In the back of a talking robot's head, a microphone capsule 6 mm across and 2.7 mm high has to be held, sealed to its sound duct and kept from the rattle of nearby servos. It sits in a moulded socket of 8 mm bore that ends in a flat ledge, behind which a 6.4 mm duct leads to a port in the shell; along about a fifth of the ledge the shell's curved inside stands in the bore, up to about 0.6 mm above the ledge at the bore's wall; the capsule's 0.8 mm sound hole is in the middle of the face toward the duct, its lead leaves from the other side, and both parts are pushed in by thumb. Two go into each robot, 20,000 a year, for indoor use.

Holding, sealing and damping all ask for something soft between capsule and socket, so this is a silicone ring, pressed in a simple two-part mould.

It is 5.8 mm inside and about 8.3 mm outside at its open end. That makes it about 0.2 mm tight both on the capsule and in the socket, enough to grip both without glue and still go in by thumb. The outer edge at the front is bevelled to find the bore.

At the duct's end a lip 1 mm thick turns inward to a 4.2 mm opening. The capsule rests on it and the boot's end rests on the ledge, so sound reaches the capsule only through the duct, and no hard part touches it. Where the shell stands above the ledge, the soft end gives way by about 0.4 mm of the boot's 3.7 mm, and the boot's tight fit round the bore holds it down and sealed. The opening leaves the 0.8 mm sound hole free. The other end is open for the lead.

The part in CadQuery (millimetres):

```python
"""Microphone boot."""

import cadquery as cq

MIC_D = 6
MIC_H = 2.7
BOOT_D = 8
BOOT_H = 3.7

boot = (
    cq.Workplane("XZ")
    .polyline([
        (MIC_D / 2 - 0.1, 0),
        (BOOT_D / 2 + 0.15, 0),
        (BOOT_D / 2 + 0.1, BOOT_H - 0.3),
        (BOOT_D / 2 - 0.2, BOOT_H),
        (2.1, BOOT_H),
        (2.1, MIC_H),
        (MIC_D / 2 - 0.1, MIC_H),
    ])
    .close()
    .revolve(360, (0, 0, 0), (0, 1, 0))
)

result = boot
```
